Cables roll in a duct along the side of a machine bed, and this part covers one metre of it.

Heights are from the deck; widths are from the duct's middle, with the moving table on the minus side. Three brackets at 333 mm pitch carry the cover. Their tops are at height 86, each with an M5 thread at −40, and their outer faces stand at +97. The bed's side is at +100. Beside one cover in three, a pad welded to that side rises to height 25, its inner face also at +100. It runs from 125 mm behind that cover's middle to past its rear end.

An arm from the table travels along the duct and enters from the minus side, its top at height 62. Covers follow each other every 1000 mm. People lean a hand on them, and they must come off for cable work. Thirty a year.

The table's arm must pass along the duct, so the cover cannot be a closed box. It is a hood: a full side outside, a top, and a short lip toward the table.

It is 2 mm DC01 sheet, laser-cut and bent twice, which needs no tooling for thirty a year. The top is 200 mm wide with its upper face at height 88, lying on the brackets. The outer side drops to 2 mm above the deck, flush with the bed. Its inner face clears the brackets by 1 mm.

With a full side, the cover beside the pad has no gap to it over 23 mm of height, so paint or a bend that is slightly open makes it jam. The outer side of that one is therefore cut away up to height 27, from 123 mm behind the middle to the rear end, which leaves 2 mm round the pad. The laser does this in the flat sheet. The program draws this cover. The other two in three keep the full side, because without a pad behind it the cut would let fingers in to the moving cables; `BESIDE_PAD = False` draws them.

The 15 mm lip ends at height 73, so the arm passes with 11 mm to spare. Lip and side also stiffen the two long edges against a leaning hand.

The length is 998 mm, which leaves a 2 mm seam to the next cover. Three 5.5 mm holes take the M5 screws. Edges are broken by 0.3 mm.

CAD program (FreeCAD, mm):

```python
"""Duct cover."""

import math
import FreeCAD as App
import Part
from FreeCAD import Vector

DOWN = Vector(0, 0, -1)
M5_CLEAR = 5.5  # ISO 273
EDGE_BREAK = 0.3
SHEET, SEAM = 2, 2
DUCT_W = 200
DUCT_H = 88
DUCT_LIP = 15
COVER_L = 1000
COVER_SCREW_X, COVER_SCREW_PITCH = -40, 333
BESIDE_PAD = True  # one cover in three; False draws the other two, with a full side
PAD_Y, PAD_H, PAD_GAP = 125, 25, 2  # where the pad on the bed's side begins, its height, and the gap round it


def row(pitch, count):
    return [pitch * (k - (count - 1) / 2) for k in range(count)]


COVER_HOLES = [Vector(COVER_SCREW_X, y, DUCT_H) for y in row(COVER_SCREW_PITCH, 3)]


def skin(y, depth):
    """One side of the folded sheet's section, so deep below its outer face."""
    x, z = DUCT_W / 2 - depth, DUCT_H - depth
    r = 2 * SHEET - depth  # the inside radius is the sheet's thickness
    cx, cz = x - r, z - r
    m = r * math.sqrt(0.5)
    lip = DUCT_H - DUCT_LIP
    return [
        Part.LineSegment(Vector(x, y, SEAM), Vector(x, y, cz)).toShape(),
        Part.Arc(Vector(x, y, cz), Vector(cx + m, y, cz + m), Vector(cx, y, z)).toShape(),
        Part.LineSegment(Vector(cx, y, z), Vector(-cx, y, z)).toShape(),
        Part.Arc(Vector(-cx, y, z), Vector(-cx - m, y, cz + m), Vector(-x, y, cz)).toShape(),
        Part.LineSegment(Vector(-x, y, cz), Vector(-x, y, lip)).toShape(),
    ]


def folded(y):
    """Section of the bent sheet."""
    outer, inner = DUCT_W / 2, DUCT_W / 2 - SHEET
    lip = DUCT_H - DUCT_LIP
    ends = [
        Part.LineSegment(Vector(outer, y, SEAM), Vector(inner, y, SEAM)).toShape(),
        Part.LineSegment(Vector(-outer, y, lip), Vector(-inner, y, lip)).toShape(),
    ]
    edges = skin(y, 0) + skin(y, SHEET) + ends
    return Part.Face(Part.Wire(Part.sortEdges(edges)[0]))


def deburr(part, size, t=SHEET):
    """Breaks the cut outline of the sheet, on both sides; size 0 leaves it as cut."""
    if not size:
        return part

    def is_across(edge):
        return math.isclose(edge.Length, t, abs_tol=1e-6)

    rim = [face for face in part.Faces if any(is_across(edge) for edge in face.Edges)]
    return part.makeChamfer(size, [edge for face in rim for edge in face.Edges if not is_across(edge)])


rear = (COVER_L - SEAM) / 2
part = folded(-rear).extrude(Vector(0, 2 * rear, 0))

if BESIDE_PAD:  # the outer side is cut away round the pad, as far as the rear end
    y, z = PAD_Y - PAD_GAP, PAD_H + PAD_GAP
    notch = Part.makeBox(2 * SHEET, COVER_L / 2 - y, z, Vector(DUCT_W / 2 - 1.5 * SHEET, y, 0))
    corner = [
        e for e in notch.Edges
        if abs(e.CenterOfMass.y - y) < 1e-4 and abs(e.CenterOfMass.z - z) < 1e-4
    ]
    part = part.cut(notch.makeFillet(PAD_GAP, corner)).removeSplitter()

part = deburr(part, EDGE_BREAK)

holes = [Part.makeCylinder(M5_CLEAR / 2, 3 * SHEET, at - DOWN * SHEET, DOWN) for at in COVER_HOLES]
result = part.cut(holes)
Part.show(result)
```
